Users of a steam steriliser draw a condensate bottle out through the front panel to empty it, and need a smooth frame that hides the cut steel and guides the bottle back in. Taking the centre of the panel's opening at its outer face as datum, the opening is 119.7 × 187.7 mm with 13 mm corners, in 1 mm painted steel; the bottle, 106 mm wide and 174 mm high, is centred sideways, its underside runs 89 mm below the datum and rises by 1 degree from the middle toward each side, its lower edges are rounded, by 4.5 mm along the sides and 12 mm at front and back, its front stops 5 mm behind the face, and the tray that bears it begins 14 mm behind. Filled, the bottle weighs about 13 N, which may rest on the frame for a moment as it goes in or out; condensate drips here, the frame must go on from the front without tools, and the yearly need is 1,500.

What the user needs is a short sleeve with a rim, and I mould both in one piece from ABS, with 2.5 mm walls.

The sleeve's opening is 112 × 180 mm at the front and narrows by 1 degree toward the back. This draft frees the sleeve from the mould and also leads the bottle in. At the narrow end the bottle still has about 2.8 mm on each side, but only about 0.6 mm where its lower edges pass the sleeve's rounded corners. The sill lies just under 1 mm below the bottle's path, so the bottle comes out over it without catching; on the way in, its rounded back edge lifts it from the sill onto the tray.

The sleeve reaches 11.5 mm behind the panel's face. It surrounds the front of the parked bottle and stops 2.5 mm short of the tray.

The rim, 134 × 204 mm, overlaps the steel by at least 7 mm all round. Four lands behind it centre the frame with 0.1 mm of play on each side. Barbs on the two side lands snap behind the panel, without screws. They stand out 0.7 mm, with square faces toward the rim, so the mould needs a slide on each side to free them.

The model, in CadQuery:

```python
"""Bottle bezel. The origin is the centre of the panel's opening at its outer face; z points out toward the user, and y up."""

import cadquery as cq

SHEET = 1
BARB_GRIP = SHEET + 0.3  # a snap takes the sheet with its paint
ROOT_R = 1.25
BEZEL_WALL = 2.5
BEZEL_RIM, BARB_L = BEZEL_WALL + ROOT_R, 20  # from the sleeve's opening out to the lands; length of the barbs
BAY_W = 112
BAY_H = 180
BEZEL_DEPTH = 14


def drafted(shape, start, end, angle):
    """A flat shape drawn from z = start to end, narrowing by angle."""
    solid = cq.Workplane("XY").placeSketch(shape).extrude(abs(end - start), taper=angle)
    return (solid if end > start else solid.mirror("XY")).translate((0, 0, start))


def panel_shape(width, height, radius):
    return cq.Sketch().rect(width, height).vertices().fillet(radius)


def panel_seat(body, width, height):
    """Rounds the root of a bezel's wall. Four lands centre it in the panel's hole; those at the sides carry barbs, which snap behind the panel."""
    wall, land = width / 2 + BEZEL_WALL, width / 2 + BEZEL_RIM
    x, y = land, height / 2 + BEZEL_RIM
    root = cq.selectors.BoxSelector((-x, -y, -0.01), (x, y, 0.01), boundingbox=True)
    body = body.edges(root).fillet(ROOT_R)
    body = body.union(drafted(panel_shape(10, height + 2 * BEZEL_RIM, 1), 0, -2, 1.5))
    barb = [(wall - 1, 0), (land, 0), (land, -BARB_GRIP), (land + 0.7, -BARB_GRIP), (land + 0.7, -BARB_GRIP - 0.8), (wall - 1, -BARB_GRIP - 8)]
    snap = cq.Workplane("XZ").polyline(barb).close().extrude(BARB_L / 2, both=True)
    return body.union(snap).union(snap.mirror("YZ"))


def bay_well(out):
    """The opening in the bottle's bezel, grown by out."""
    return drafted(panel_shape(BAY_W + 2 * out, BAY_H + 2 * out, 10.5 + out), BEZEL_WALL, BEZEL_WALL - BEZEL_DEPTH, 1)


bezel = drafted(panel_shape(BAY_W + 22, BAY_H + 24, 5), 0, BEZEL_WALL, 1.5)
bezel = bezel.union(bay_well(BEZEL_WALL))
bezel = panel_seat(bezel, BAY_W, BAY_H)
bezel = bezel.cut(bay_well(0))

result = bezel
```
